A small gearmotor in a floor robot has to push a flat follower from 4.5 to 11.5 mm off the shaft's axis in half a turn, against 57 N, and two such drives lift the chassis while a third raises the brushes by 5 mm. The shaft is 3 mm with a flat at 2.5 mm that starts 4 mm from the motor's face and ends at 10; the chassis follower lies 7 to 11 mm from that face, and before it, at 3.5 to 6 mm, a wall has a window of 6.5 mm radius below a line 1.54 mm above the axis and 4 mm radius above it, whose two edges must stop the part at both ends. The motor gives 0.2 N m, or 0.45 stalled, nobody will oil the part, and 600,000 are needed yearly.

A stroke of 7 mm in half a turn is a round eccentric with a 3.5 mm throw. Its radius is 4.5 + 3.5 = 8 mm. The torque is 57 × 3.5 = 0.2 N m, just what the motor gives; friction has to come out of the reserve up to 0.45.

It rubs on the follower under load and gets no service, so I press it from steel powder and sinter it. The pores hold oil, and the D-shaped bore comes out of the press finished.

The disc is 5 mm thick and covers the follower's full width. A hub 2.5 mm high and 6.4 mm across reaches back into the wall's window. A finger on it, 3 mm wide and reaching 6.2 mm, meets one edge of the window at each end of the half turn, so the motor finds both positions without a switch. Both levels have straight sides, as the press needs. The bore has 0.08 mm of play for retaining compound; the flat carries the torque.

CAD program (FreeCAD, mm):

```python
"""Lift cam. The shaft's axis is z, pointing away from the motor; z = 0, where hub and disc meet, lies 6.5 mm from the motor's face."""

import math
import FreeCAD as App
import Part
from FreeCAD import Vector

GLUED = 0.08
LEAD_IN = 0.4
CAM_R = 8
CAM_THROW = 3.5
CAM_HUB, CAM_FINGER = 2.5, (6.2, 1.5)  # reach and half width of the finger that finds the cam's two ends


def d_shape(d, across, z):
    """A shaft with a flat toward +y."""
    r = d / 2
    flat = across - r
    x = math.sqrt(r**2 - flat**2)
    left, right = Vector(-x, flat, z), Vector(x, flat, z)
    arc = Part.Arc(left, Vector(0, -r, z), right).toShape()
    return Part.Face(Part.Wire([arc, Part.LineSegment(right, left).toShape()]))


def lead_in(d, mouth, way):
    """A chamfer at the mouth of a bore that runs that way from it."""
    r, depth = d / 2 + LEAD_IN, LEAD_IN + 0.1
    return Part.makeCone(r, r - depth, depth, Vector(0, 0, mouth), Vector(0, 0, way))


def d_bore(mouth, far, play=GLUED):
    """For a small gearmotor's shaft of 3 with its flat."""
    bore = d_shape(3 + play, 2.5 + play, mouth).extrude(Vector(0, 0, far - mouth))
    return bore.fuse(lead_in(3 + play, mouth, math.copysign(1, far - mouth)))


def cam_hub():
    reach, half = CAM_FINGER
    x = math.sqrt(reach**2 - half**2)
    z = -CAM_HUB
    tip = Part.Arc(Vector(x, -half, z), Vector(reach, 0, z), Vector(x, half, z)).toShape()
    sides = Part.makePolygon([Vector(x, half, z), Vector(0, half, z), Vector(0, -half, z), Vector(x, -half, z)])
    finger = Part.Face(Part.Wire([tip] + sides.Edges)).extrude(Vector(0, 0, CAM_HUB))
    return Part.makeCylinder(6.4 / 2, CAM_HUB, Vector(0, 0, z)).fuse(finger)


part = Part.makeCylinder(CAM_R, 5, Vector(CAM_THROW, 0, 0))
part = part.fuse(cam_hub()).removeSplitter()
part = part.cut(d_bore(-CAM_HUB, 5))

result = part.removeSplitter()
Part.show(result)
```
